- Five leads rise inside a palletiser's turning mast: 13, 9, 8, 7 and 12 mm in diameter, side by side in this order over 58 mm. This part holds their upper end.
- Below it they hang free for about a metre and twist by 165° each way, several hundred times an hour. Above it they must not move.
- The leads come up on one side, turn over and go down on the other. The thickest wants a bend radius of at least three times its diameter at its centre.
- The mast is a square tube, 164 mm inside, with an 8 mm wall that may be drilled.
- The only way in is a round 92 mm hand hole in the same wall, centred 100 mm above this part's axis. The leads are also tied through it.
- 60 a year.

The leads need a smooth round back to lie on, so the part is a drum on a horizontal axis, fixed to the wall at one end. Acetal doesn't chafe cable jackets and turns easily from bar.

The groove is 76 mm in diameter. The 13 mm lead then bends at 38 + 6.5 = 44.5 mm, or 3.4 times its diameter. The groove is 80 mm wide for a 58 mm bundle. Rims of 90 mm keep the leads from slipping off, and they still pass the 92 mm hand hole.

Two M8 screws from outside, 44 mm apart, stop the drum from turning. They have 22 mm of thread in the plastic. The leads are strapped down on the drum, where the twist has to end. A single strap over the bundle doesn't do this: it lies on the 13 and 12 mm leads and passes 4 to 5 mm above the three thin ones between them, which stay loose. So four upright 7 mm holes take three straps. Two holes are near the ends of the groove, and two are on either side of the 8 mm lead. With the 12 mm lead next to the wall, one strap holds the 12 and 7 mm leads, one the 8 mm lead, and one the 9 and 13 mm leads. Straight from the top of a thick lead to the inner hole, a strap would pass about 5 mm above the groove at the 7 or 9 mm lead, even with the pair drawn together, so it presses on both.

Each inner hole has room for two straps 4.8 mm wide. The straps are threaded before the drum goes in, lie in the groove on the way, and are closed through the hand hole. The 8 mm lead is an air tube, so its strap is drawn only hand-tight.

The part in CadQuery (millimetres):

```python
"""Cable saddle. Sits under the hand hole, through which the leads from the base are laid over it and tied. They twist along the metre below. The drum's axis is z, from the wall at z = 0, and y is up"""

import cadquery as cq

G14 = 13.16  # G1/4, ISO 228
PITCH = {3: 0.5, 4: 0.7, 5: 0.8, 6: 1, 8: 1.25, 10: 1.5, 12: 1.75, 16: 2, 20: 2.5, G14: 1.337}
SADDLE_D, SADDLE_RIM, SADDLE_L, SADDLE_GROOVE, SADDLE_THREAD = 76, 90, 106, (8, 88), 26
SADDLE_SCREWS = [(-22, 0), (22, 0)]
SADDLE_TIES = (13, 43.5, 53.5, 83)  # for three straps; the inner two holes lie on either side of the 8 mm lead
SADDLE_TIE_D = 7


def drilled(points, diameter, depth):
    return cq.Workplane("XY").pushPoints(points).circle(diameter / 2).extrude(depth)


def blind_tapped(points, thread, depth):
    core = round(thread - PITCH[thread] + 0.01, 1)
    return drilled(points, thread, depth).union(drilled(points, core, depth + 3 * PITCH[thread]))


groove = (
    cq.Workplane("XY", origin=(0, 0, SADDLE_GROOVE[0]))
    .circle(SADDLE_RIM)
    .circle(SADDLE_D / 2)
    .extrude(SADDLE_GROOVE[1] - SADDLE_GROOVE[0])
)
ties = (
    cq.Workplane("XZ")
    .pushPoints([(0, z) for z in SADDLE_TIES])
    .circle(SADDLE_TIE_D / 2)
    .extrude(SADDLE_RIM, both=True)
)

saddle = (
    cq.Workplane("XY")
    .circle(SADDLE_RIM / 2)
    .extrude(SADDLE_L)
    .cut(groove)
    .cut(blind_tapped(SADDLE_SCREWS, 8, SADDLE_THREAD))
    .cut(ties)
)

result = saddle
```
